A hopper lowers layers of produce into crates, and its floor is two flaps that meet in the middle and swing down 90°. Design one flap. Measure x from the hopper's middle along the hinge, y and z from the hinge axis.

- Hinge: shoulder screws, 10 mm in diameter and 6 long, on seats at x ±258, with flanged bushes 12 mm outside. The hopper's end plates lie inside these seats.
- The floor's upper side is 16 mm below the axis. The hopper's middle is 155 mm away.
- An upright air cylinder at x 270 pulls with up to 415 N. Its pin, 10 mm in diameter, is welded into the flap's lever; shut, it is 40 mm toward the middle and 40 above the axis.
- Load: 10 kg of packs, spread out.

All through its swing it must stay within a crate opening 570 mm along x, whose wall is 30 mm beyond the axis; between its guides the crate can stand 5 mm to either side. Food contact; 60 a year.

Floor, hinge ears and lever are one folded U of 3 mm stainless 304, so no joint lies between floor, hinge and lever, and no weld meets the packs. The ears stand outside the hopper's end plates, 524 mm over their outer faces. Each is bored 12 mm for its bush.

The floor reaches to 2 mm short of the middle, which leaves 4 mm between the flaps. Open, it hangs 19 mm beyond the axis, 11 clear of the crate wall; in mid-swing its lower corner reaches 23 mm and passes the wall by 7. With the crate hard against a guide, these gaps shrink to 6 and 2 mm.

Only the ear at the cylinder rises to form the lever, with a 10.2 mm hole for the pin; the other is cut down to 13 mm above the axis.

Ten kilograms spread over 518 mm bend the floor by 98 x 518 / 8 = 6,350 N mm, or 25 MPa, with about 2.5 mm of sag. Driving at one end also twists it, roughly 3 mm at the far corner. For soft packs that is accepted.

The part in build123d (millimetres):

```python
"""Flap. Lies along X about its hinge line, floor toward -Y; the ear at +X is its lever."""

from build123d import *

BUSH = {4: (7, 8), 5: (9, 10), 6: (11, 10), 8: (13, 12)}  # weld-in threaded bushes: hole and length
HOPPER_X = 250
HOPPER_T = 4
FLAP_Y = 155
FLAP_DROP = 16
FLAP_T = 3
FLAP_LEVER = 40
X, Y, Z = Vector(1, 0, 0), Vector(0, 1, 0), Vector(0, 0, 1)
ACROSS = {"x": (Plane.YZ, X), "y": (Plane.XZ, Y), "z": (Plane.XY, Z)}


def about(half, middle=0):
    return middle - half, middle + half


def outline(*corners):
    """A polygon; a corner with a third number is rounded by it."""
    with BuildSketch() as sketch:
        Polygon(*[c[:2] for c in corners], align=None)
        for u, v, radius in [c for c in corners if len(c) > 2 and c[2]]:
            fillet(sketch.vertices().sort_by_distance((u, v, 0))[0], radius)
    return sketch.sketch


def windows(centres, width, height, radius=0):
    with BuildSketch() as sketch:
        with Locations(*centres):
            RectangleRounded(width, height, radius) if radius else Rectangle(width, height)
    return sketch.sketch


def rectangle(u, v, radius=0):
    return windows([(sum(u) / 2, sum(v) / 2)], abs(u[1] - u[0]), abs(v[1] - v[0]), radius)


def circles(centres, d):
    with BuildSketch() as sketch:
        with Locations(*centres):
            Circle(d / 2)
    return sketch.sketch


def folded(t, *line):
    """The section of a sheet t thick along this middle line, with an inner bend radius of t."""
    points = [Vector(*p) for p in line]
    lefts = [Z.cross(b - a).normalized() for a, b in zip(points, points[1:])]
    left, right = [], []
    for point, before, after in zip(points, [lefts[0], *lefts], [*lefts, lefts[-1]]):
        out, turn = (before + after) * (t / 2 / (1 + before.dot(after))), before.cross(after).Z
        radii = (0, 0) if abs(turn) < 1e-6 else (t, 2 * t) if turn > 0 else (2 * t, t)
        left.append(((point + out).X, (point + out).Y, radii[0]))
        right.append(((point - out).X, (point - out).Y, radii[1]))
    return outline(*right, *reversed(left))


def pad(axis, sketch, span, mode=Mode.ADD):
    """Extrudes a sketch along an axis; it is drawn in (y, z), (x, z) or (x, y)."""
    plane, way = ACROSS[axis]
    extrude(Pos(way * min(span)) * (plane * sketch), abs(span[1] - span[0]), dir=way, mode=mode)


def cut(axis, sketch, span=about(5000)):
    pad(axis, sketch, span, Mode.SUBTRACT)


def drill(axis, centres, d, span=about(5000)):
    cut(axis, circles(centres, d), span)


FLAP_SEAT = HOPPER_X - HOPPER_T + BUSH[8][1]

ear, floor = FLAP_SEAT + 1 + FLAP_T / 2, -FLAP_DROP - FLAP_T / 2
lever = FLAP_LEVER + 13
with BuildPart() as part:
    pad("y", folded(FLAP_T, (-ear, lever), (-ear, floor), (ear, floor), (ear, lever)), (2 - FLAP_Y, 13))
    cut("x", outline((2 - FLAP_Y, 12), (-lever - 20, lever), (2 - FLAP_Y, lever)))
    cut("x", outline((13, 13), (13, lever), (-FLAP_LEVER + 13, lever)))
    cut("x", rectangle((-FLAP_Y, 14), (13, lever)), (-5000, 0))
    drill("x", [(0, 0)], 12)
    drill("x", [(-FLAP_LEVER, FLAP_LEVER)], 10.2, (0, 5000))

result = part.part
```
